A warehouse robot reads code labels with two identical cameras, one looking up and one down, each inside a ring of lamps. One common part should hold camera and lamps in both places. From the lens axis:
- Camera: case 40 x 40 mm, with a 16 mm lens barrel in front and M3 threads at ±15 mm both ways.
- Lamp board: a ring 80 mm across, on three M3 threaded posts 8 mm high, on a 33 mm radius. Its plug is on its back, 32 mm from the axis, and must be reachable from the camera's side.
- Supports at ±42 mm both ways: plastic bosses with 4.2 mm tapping screws above, M4 posts below.
- The barrel must be centred without adjustment.
- 3,000 a year, indoors.

Everything lies parallel, so a flat plate will do: 100 x 100 mm with R6 corners. It is laser-cut from 4 mm S235 and zinc-plated. That thickness gives the lamp posts about six turns of M3 thread in the plate itself, with no nuts.

The camera's case bears on one face and its barrel passes through a 16.2 mm hole, which centres it. Four 3.4 mm holes clear its screws.

The three post threads are spaced evenly, turned so that a gap faces the lamp's plug. There the plate has a window of 16 x 20 mm. It starts 24 mm from the axis, 4 mm outside the camera's case, so the plug can be reached with the camera in place.

Corner holes of 4.5 mm pass both the 4.2 mm tapping screws and the M4 screws. This lets the same plate hang from plastic bosses or stand on metal posts.

The model, in FreeCAD:

```python
"""Camera plate."""

import math
import FreeCAD as App
import Part
from FreeCAD import Vector

SHEET = 4
CAMERA_PLATE = 100
CAMERA_POSTS = 42
CAMERA_SCREWS = 15
LAMP_POST_R = 33
LAMP_PLUG_X = 32


def polar(r, degrees):
    return r * math.cos(math.radians(degrees)), r * math.sin(math.radians(degrees))


def circle_of(r, count, start=0, about=(0, 0)):
    return [(about[0] + x, about[1] + y) for x, y in (polar(r, start + 360 * k / count) for k in range(count))]


def corners(x, y):
    return [(x, y), (-x, y), (-x, -y), (x, -y)]


def rounded_box(length, width, height, radius, x=0, y=0):
    """Box centred on (x, y), standing on z = 0, with rounded upright edges."""
    box = Part.makeBox(length, width, height, Vector(x - length / 2, y - width / 2, 0))
    upright = [e for e in box.Edges if e.BoundBox.ZLength > height / 2]
    return box.makeFillet(radius, upright)


def rounds(spots, d, z0, z1):
    """Upright cylinders from z0 to z1."""
    return [Part.makeCylinder(d / 2, z1 - z0, Vector(x, y, z0)) for x, y in spots]


CAMERA_CORNERS = corners(CAMERA_POSTS, CAMERA_POSTS)
LAMP_POSTS = circle_of(LAMP_POST_R, 3, 60)

plate = rounded_box(CAMERA_PLATE, CAMERA_PLATE, SHEET, 6)
plate = plate.cut(Part.makeCylinder(8.1, SHEET))  # centres the lens barrel
plate = plate.cut(rounded_box(16, 20, SHEET, 3, LAMP_PLUG_X, 0))
plate = plate.cut(rounds(CAMERA_CORNERS, 4.5, 0, SHEET))
plate = plate.cut(rounds(corners(CAMERA_SCREWS, CAMERA_SCREWS), 3.4, 0, SHEET))
plate = plate.cut(rounds(LAMP_POSTS, 3, 0, SHEET))

result = plate
Part.show(result)
```
